Spray tank for a drone, hung under the body between the legs. It holds 10 litres of crop chemicals and must drain fully. 200 a year. Heights are from the ground; y runs forward from the machine's centre.

- It hangs by four weld-in bosses in its top, at x = ±115, y = ±67, each with a 40 mm pad and a 20 mm hole. The top lies at 222 mm.
- The legs leave 330 mm of width at that height, and more below. Their clamps reach down to 221 mm at x = ±147, y = ±55.
- The body overhead ends at y = 185. An upright 120 mm funnel must clear it. The filler neck needs a 68 mm hole.
- An outlet boss, 20 mm deep, goes under the lowest point, at x = y = 0, in a 20 mm hole. It must stay 50 mm off the ground.
- Folded nozzles hang beyond y = ±370, one in front and one behind.
- A hard landing pulls each boss down with about 400 N.

The shape is hollow, closed and needed only 200 times a year, which suits rotation moulding in HDPE. HDPE stands crop chemicals and welds to fittings of the same plastic. The wall is 5 mm, with 2 degrees of draft from a parting line at 196 mm and 18 mm outer rounds. The rounds also clear the leg clamps.

The main part is 310 mm wide. A shallow snout runs forward to y = 310 and carries the filler at y = 248, so the funnel clears the body by 3 mm. Below, the floor falls at about 20 degrees or more to a sump at 78 mm, which puts the outlet boss's underside at 58 mm. Capacity is about 10.4 litres to the brim, by estimate. The outlet boss and the filler neck have 3 mm spigots; their designer is asked to lengthen both to 5 mm, so that they end flush inside and no ledge at the outlet holds liquid back.

The flat top carries the load, so three grooves 4 mm deep run across it as stiffeners. They keep 3 mm or more from the boss pads. Round a 40 mm pad, 400 N puts only about 0.6 MPa of shear in the wall, but bending is far worse. The side wall stands about 40 mm from the boss's centre, but on one side only; the other walls are 80 mm away or more. A flat plate that is free to turn at its edge, and is loaded so near it, bends like a disc held up at about twice that distance. In a 3 mm wall the bending stress at the pad's edge would be about 1.5 × 400 / 3² = 67 MPa, and HDPE yields at about 25 MPa. So the wall is 5 mm, which brings the stress down to about 1.5 × 400 / 5² = 24 MPa and adds about 0.6 kg. The side wall stiffens the edge, so the true stress should be lower, but the margin is unproven: the first tank must bear 400 N on all four bosses at once before the rest are made.

The model, in CadQuery:

```python
"""Tank."""

from math import atan2, pi, radians, tan
import cadquery as cq

LEG_Y = 55
TANK_LUG_T = 12
BAR = (12, 8)
BAR_Y = LEG_Y + TANK_LUG_T / 2 + BAR[0] / 2
TANK_HALF, TANK_BACK, TANK_SHOULDER, NOSE_HALF, TANK_NOSE, TANK_CHIN = 155, -148, 85, 62, 310, 110
TANK_TOP, TANK_PARTING, TANK_WAIST, TANK_SUMP, SUMP_SCALE = 222, 196, 140, 78, 0.2
BEAD_Y, BEAD_R, BEAD_DEPTH = (-102, 0, 150), 20, 4  # stiffen the top
TANK_WALL, TANK_ROUND, TANK_DRAFT = 5, 18, 2  # a 3 mm top would yield round the bosses in a hard landing
BOSS_X = 115
BOSS_HOLE = 20
NECK_WALL = 3
FILLER_Y = 248
FILLER_BORE = 62
OUTLET_BORE = 14

CORNERS = [(1, -1), (1, 1), (-1, 1), (-1, -1)]
TANK_POINTS = [(sx * BOSS_X, sy * BAR_Y) for sx, sy in CORNERS]


def tank_ring(z, nose, size=1):
    """The corners of the tank's section at this height, inside its rounding."""
    inset = TANK_ROUND + abs(max(z, TANK_WAIST) - TANK_PARTING) * tan(radians(TANK_DRAFT))
    slant = atan2(TANK_HALF - NOSE_HALF, TANK_NOSE - TANK_SHOULDER)
    nose_x = NOSE_HALF + (TANK_HALF - NOSE_HALF) * (TANK_NOSE - nose) / (TANK_NOSE - TANK_SHOULDER)
    side = [
        (TANK_HALF - inset, TANK_BACK + inset),
        (TANK_HALF - inset, TANK_SHOULDER - inset * tan(slant / 2)),
        (nose_x - inset * tan((pi / 2 - slant) / 2), nose - inset),
    ]
    return [(x * size, y * size, z) for x, y in side + [(-x, y) for x, y in side[::-1]]]


def tank_core():
    """The convex polyhedron inside the tank's rounding."""
    sump = tank_ring(TANK_SUMP + TANK_ROUND, TANK_CHIN, SUMP_SCALE)
    waist = tank_ring(TANK_WAIST, TANK_CHIN)
    parting = tank_ring(TANK_PARTING, TANK_NOSE)
    top = tank_ring(TANK_TOP - TANK_ROUND, TANK_NOSE)

    polygons = [sump, top]
    for low, high in ((sump, waist), (waist, parting), (parting, top)):
        for i in range(6):
            if i == 2 and high is not top:
                continue  # one plane runs under the snout from sump to parting
            j = (i + 1) % 6
            polygons.append([low[i], low[j], high[j], high[i]])
    polygons.append([sump[2], sump[3], parting[3], parting[2]])
    polygons += [[sump[i], waist[i], parting[i]] for i in (2, 3)]

    faces = [cq.Face.makeFromWires(cq.Wire.makePolygon(p, close=True)) for p in polygons]
    return cq.Workplane(obj=cq.Solid.makeSolid(cq.Shell.makeShell(faces)))


def tank_body(inset=0):
    """The closed moulding, less an even inset. A shallow snout carries the filler out from under the body."""
    core = tank_core()
    beads = (
        cq.Workplane("YZ")
        .pushPoints([(y, TANK_TOP + BEAD_R - BEAD_DEPTH) for y in BEAD_Y])
        .circle(BEAD_R + inset)
        .extrude(1.5 * TANK_HALF, both=True)
    )
    return core.shell(TANK_ROUND - inset).union(core).cut(beads)


boss_holes = (
    cq.Workplane("XY", origin=(0, 0, TANK_TOP))
    .pushPoints(TANK_POINTS)
    .circle(BOSS_HOLE / 2)
    .extrude(-(TANK_WALL + 1))
)
filler_hole = (
    cq.Workplane("XY", origin=(0, FILLER_Y, TANK_TOP))
    .circle(FILLER_BORE / 2 + NECK_WALL)
    .extrude(-(TANK_WALL + 1))
)
outlet_hole = (
    cq.Workplane("XY", origin=(0, 0, TANK_SUMP))
    .circle(OUTLET_BORE / 2 + NECK_WALL)
    .extrude(TANK_WALL + 1)
)

result = (
    tank_body()
    .cut(tank_body(TANK_WALL))
    .cut(boss_holes)
    .cut(filler_hole)
    .cut(outlet_hole)
)
```
